The last link but one of a robot arm tilts between two cheeks 79 mm apart and carries the tool's reducer. All sizes count from the wrist centre. On one side the tilt reducer's output, 61.96 mm across, ends at 30 mm, with six M5 threads on 44; peak torque is 96 N m. On the other a trunnion seats at 38 mm, with a 55.96 pilot and six M4 screws on 68. Ahead, the tool reducer's 53.96 spigot runs from 62 to 93 mm, where its flange takes eight M3 on 63. Two greased mitre gears, 32 mm across, mesh at the centre. A fixed 10 mm pin, 54 mm behind the axis on the reducer's side, reaches in to 27 mm from mid-plane. It must meet rubber pads, 18.4 x 10 mm, at ±119°. Make 300 a year.

The body is a drum with a snout, hollow at the crossing of two axes. A356 is sand cast without a core, then faced and bored from three sides.

The drum is 138 mm across and 76 wide, 1.5 mm clear of each cheek. The snout is 96 mm round but cut to the same 76 mm, since it swings back between the cheeks.

A 56 mm bore from the trunnion's side stops at an 8 mm web, which the six M5 screws clamp to the reducer. Friction must hold 96 / (6 × 0.022) = 727 N at each. A 36 mm bore from the snout meets it and clears the gears. Two tapped ports let grease in and out.

The pin runs in a curved groove, 16 mm wide. Pin and pad touch 14.2 mm apart, which is 15° at a radius of 54, so the pads sit at ±134°. The same groove on the other side saves weight. Notches mark both zeros.

The model, in FreeCAD:

```python
"""Tilt body."""

import math
import FreeCAD as App
import Part
from FreeCAD import Vector

PITCH = {3: 0.5, 4: 0.7}
CLEARANCE = {5: 5.5}
DRILL_POINT = 140
LEAD_IN = 0.6  # at bores, pilots and shaft ends
DRAFT = 1
STOCK = 2.5  # on the machined faces of castings
X, Y, Z = Vector(1, 0, 0), Vector(0, 1, 0), Vector(0, 0, 1)


def polar(r, angle, z=0):
    return Vector(r * math.cos(math.radians(angle)), r * math.sin(math.radians(angle)), z)


def circle_of(count, diameter, z, start=0):
    return [polar(diameter / 2, start + 360 * k / count, z) for k in range(count)]


# in the wrist's frame
J5 = App.Placement(Vector(), App.Rotation(X, -90))
J5_BACK = App.Placement(Vector(), App.Rotation(X, 90))
J6 = App.Placement(Vector(), App.Rotation(Y, -90))

MARK_WIDE = 3
MARK_RUN = 12
MARK_LONG = 4
J5_OUTPUT = 62
J5_FACE = 30
J5_GRIP = 8
J5_BOLTS = circle_of(6, 44, J5_FACE)
TILT, TILT_SIDE, SNOUT, SNOUT_END = 69, 38, 48, 93
TILT_POCKET = (46, 62, 8)  # from radius, to radius, half its web
J5_STOP_RADIUS = sum(TILT_POCKET[:2]) / 2
J5_PAD_ANGLE = 134
PAD_SEAT = (18, 10.5)
J5_PADS = [polar(J5_STOP_RADIUS, j * J5_PAD_ANGLE, TILT_SIDE) for j in (-1, 1)]
MITRE_PORTS, MITRE_PORT_LONG = (30, 105), 44  # the mitre gears run in grease
TRUNNION_PILOT = 56
TRUNNION_FLANGE_END = 60
TRUNNION_BOLTS = circle_of(6, 68, TILT_SIDE, 30)
J6_SPIGOT = 54
J6_BACK = 62
J6_FLANGE_END = 105
J6_CASE_BOLTS = circle_of(8, 63, SNOUT_END, 22.5)


def revolved(points, base, axis, angle=360):
    solid = Part.Face(Part.makePolygon(points + points[:1])).revolve(base, axis, angle)
    if solid.Volume < 0:
        solid.reverse()
    return solid


def spin(profile, place):
    """Revolves an (r, z) profile about the z axis of a frame."""
    solid = revolved([Vector(r, 0, z) for r, z in profile], Vector(), Z)
    return solid.transformed(place.toMatrix())


def point_of(d):
    return d / 2 / math.tan(math.radians(DRILL_POINT / 2))


def tapped(places, frame, d, grip, length):
    """The blind threads for a set of screws."""
    r, core = d / 2, d - PITCH[d]
    thread_depth = math.ceil(length - grip + 2 * PITCH[d])
    drill_depth = thread_depth + math.ceil(2.5 * PITCH[d])
    profile = [(0, 1), (r, 1), (r, -thread_depth), (core / 2, -thread_depth),
               (core / 2, -drill_depth), (0, -drill_depth - point_of(core))]
    return [spin(profile, frame * App.Placement(p, App.Rotation())) for p in places]


def cleared(places, frame, d, grip):
    """The clearance holes for a set of screws."""
    return [Part.makeCylinder(CLEARANCE[d] / 2, grip, p - Z * grip).transformed(frame.toMatrix())
            for p in places]


def ported(angle, length):
    """A grease passage of that length, tapped M8 x 1 at its mouth."""
    r, core, thread_depth = 4, 3.5, 10
    profile = [(0, 2), (r, 2), (r, -thread_depth), (core, -thread_depth), (core, -length), (0, -length)]
    return spin(profile, J5 * App.Placement(polar(TILT, angle), App.Rotation(Z, polar(1, angle))))


def marked(face, toward, way, radius):
    """A zero notch in a rim, from the radius of its floor outward."""
    r = MARK_WIDE / 2
    side = way.cross(toward) * r
    near = face + toward * (radius + r)
    far = face + toward * (radius + MARK_RUN)
    floor = Part.Arc(near + side, near - toward * r, near - side).toShape()
    sides = Part.makePolygon([near - side, far - side, far + side, near + side])
    return Part.Face(Part.Wire([floor] + sides.Edges)).extrude(way * -MARK_LONG)


def bored(frame, mouth, steps):
    """A stepped bore: (diameter, depth from the mouth) of each step."""
    profile, top = [(0, 0)], 0
    for d, depth in steps:
        profile += [(d / 2 + LEAD_IN, -top), (d / 2, -top - LEAD_IN), (d / 2, -depth)]
        top = depth
    return spin(profile + [(0, -top)], frame * App.Placement(Vector(0, 0, mouth), App.Rotation()))


def tilt_pocket():
    """The pocket on the +y side: a drafted arc slot with a rounded floor."""
    inner, outer, web = TILT_POCKET
    side = TILT_SIDE + STOCK
    mid, top = J5_STOP_RADIUS, (outer - inner) / 2
    low = top - (side - web) * math.tan(math.radians(2.5 * DRAFT))
    band = revolved([Vector(mid - low, web, 0), Vector(mid + low, web, 0),
                     Vector(mid + top, side, 0), Vector(mid - top, side, 0)], Vector(), Y, 2 * J5_PAD_ANGLE)
    band = band.rotated(Vector(), Y, -J5_PAD_ANGLE)
    end = revolved([Vector(mid, web, 0), Vector(mid + low, web, 0),
                    Vector(mid + top, side, 0), Vector(mid, side, 0)], Vector(mid, 0, 0), Y, 180)
    ends = [end.rotated(Vector(), Y, J5_PAD_ANGLE),
            end.rotated(Vector(mid, 0, 0), Y, 180).rotated(Vector(), Y, -J5_PAD_ANGLE)]
    pocket = band.multiFuse(ends).removeSplitter().Solids[0]
    return pocket.makeFillet(4, [e for e in pocket.Edges if e.CenterOfMass.y < web + 0.01])


side = TILT_SIDE + STOCK
tilt = spin([(0, -side), (TILT - 0.8, -side), (TILT, 0), (TILT - 0.8, side), (0, side)], J5)
tilt = tilt.fuse(Part.makeCylinder(SNOUT, SNOUT_END + STOCK, Vector(), -X))
tilt = tilt.common(Part.makeBox(2 * SNOUT_END, 2 * TILT_SIDE, 160, Vector(-SNOUT_END, -TILT_SIDE, -80)))
tilt = tilt.removeSplitter()

pocket = tilt_pocket()
tools = [pocket, pocket.mirror(Vector(), Y)]
tools += [
    bored(J5_BACK, TILT_SIDE, [(TRUNNION_PILOT, TILT_SIDE + J5_FACE - J5_GRIP)]),
    bored(J5, TILT_SIDE, [(J5_OUTPUT, TILT_SIDE - J5_FACE)]),
    bored(J6, SNOUT_END, [(J6_SPIGOT, SNOUT_END - J6_BACK + 1), (36, SNOUT_END - 20)]),
]
tools += cleared(J5_BOLTS, J5, 5, J5_GRIP)
tools += tapped(TRUNNION_BOLTS, J5_BACK, 4, TRUNNION_FLANGE_END - TILT_SIDE, 30)
tools += tapped(J6_CASE_BOLTS, J6, 3, J6_FLANGE_END - SNOUT_END, 20)
tools += [Part.makeCylinder(PAD_SEAT[0] / 2, PAD_SEAT[1], p - Z * PAD_SEAT[1]).transformed(J5.toMatrix())
          for p in J5_PADS]
tools += [ported(angle, MITRE_PORT_LONG) for angle in MITRE_PORTS]
tools += [
    marked(Vector(0, TILT_SIDE, 0), Z, Y, TILT - 2.5),
    marked(Vector(-SNOUT_END, 0, 0), -Z, -X, SNOUT - 2),
]
for tool in tools:
    tilt = tilt.cut(tool)

result = tilt.removeSplitter()
Part.show(result)
```
